- Presses on the end of a stack of eight battery cells; one at each end, two stacks per battery, 40,000 a year.
- Cells: 173.9 wide, with 0.5 mm film on each side; 204.6 from base to poles. Lengths below run from the plate's base end, 20 mm above the cells' base.
- Two spring-hard steel straps, 20 x 1.2, run round the plate's outside at 2 to 22 and 150 to 170 mm.
- Force: 5 kN new, up to 50 kN when the cells are old; the stack then grows 1.7 mm.
- Two M6 bolts, 29 mm either side of the middle and 9 mm outward from the plate's cell side when new, run the plate's length into a fixed rail at the base end and must allow that growth.
- At the pole end, 4.2 mm tapping screws at ±45.5 and ±77.5 mm, and a central M8 thread for a hoist; a stack weighs about 49 kg.
- The next stack's middle is 180 mm away.

Every feature except the hoist thread runs the plate's whole length, so I extrude the section in 6063-T6 and saw it to 172 mm. Milling 40,000 plates from solid would waste metal and time.

The section is 174.9 x 16, as wide as the cells with their films. Skins of 4 mm with voids between put the metal where bending needs it. The outer corners have R10, over eight times the straps' thickness, so the strip isn't kinked.

The bolt slots are 7 x 10, which gives an M6 bolt 4 mm of play along the stack. The bolts stand 1 mm outward of the slots' middle, so the plate can move 3 mm outward, enough for the whole growth of 1.7 mm at one end, and 1 mm inward. The 3.3 mm screw ports open into the voids beside them. A 5 mm central bore guides the drill for the M8 thread, which is 16 mm deep.

At 50 kN the plate, taken as a beam between the strap legs, reaches about 175 MPa at the bolt slots. That is roughly the alloy's yield, so an aged stack must be tested; new cells load it to a tenth of that.

The model, in CadQuery:

```python
"""End plate. A hollow extrusion. A rod of the lifting beam screws into the pole end, at +Z, so nothing of the hoist lies beside or under the stack."""

import cadquery as cq

LINER_T = 0.5
CELL_L = 173.9
POLE_X = 61.5
PLATE_W = CELL_L + 2 * LINER_T
PLATE_T = 16
PLATE_L = 172
PLATE_R = 10
PLATE_SKIN, PLATE_PORT, PLATE_SLOT = 4, 3.3, (10, 7)
HOIST_D, HOIST_THREAD, HOIST_CORE, HOIST_DRILLED, HOIST_BORE = 8, 16, 6.8, 22, 5
PLATE_VOIDS = {14.5: 15, 38: 5, POLE_X - 7: 10, POLE_X + 7: 10}  # widths by their distance from the middle
PLATE_BOLTS = [(-29, 1), (29, 1)]  # the bolts stand 1 outward of their slots' middle
BLOCK_SCREW = 16


def end_plate_extrusion():
    """The straps run over its round edges at +Y."""
    void_h = PLATE_T - 2 * PLATE_SKIN
    body = (
        cq.Workplane("XY")
        .box(PLATE_W, PLATE_T, PLATE_L, centered=(True, True, False))
        .edges("|Z and >Y")
        .fillet(PLATE_R)
        .edges("|Z and <Y")
        .fillet(1)
    )
    for x, width in PLATE_VOIDS.items():
        voids = (
            cq.Workplane("XY")
            .pushPoints([(-x, 0), (x, 0)])
            .rect(width, void_h)
            .extrude(PLATE_L)
            .edges("|Z")
            .fillet(2)
        )
        body = body.cut(voids)

    # ports for tapping screws 4.2, each open to the void beside it
    sides = [(pole, side) for pole in (-POLE_X, POLE_X) for side in (-1, 1)]
    return (
        body.faces(">Z")
        .workplane(origin=(0, 0, PLATE_L))
        .hole(HOIST_BORE)
        .pushPoints([(x, 0) for x, _ in PLATE_BOLTS])
        .slot2D(*PLATE_SLOT, 90)
        .cutThruAll()
        .pushPoints([(pole + side * (BLOCK_SCREW - PLATE_PORT), 0) for pole, side in sides])
        .rect(2 * PLATE_PORT, 1.8)
        .cutThruAll()
        .pushPoints([(pole + side * BLOCK_SCREW, 0) for pole, side in sides])
        .circle(PLATE_PORT / 2)
        .cutThruAll()
    )


plate = (
    end_plate_extrusion()
    .faces(">Z")
    .workplane(origin=(0, 0, PLATE_L))
    .cboreHole(HOIST_CORE, HOIST_D, HOIST_THREAD, HOIST_DRILLED)
)

result = plate
```
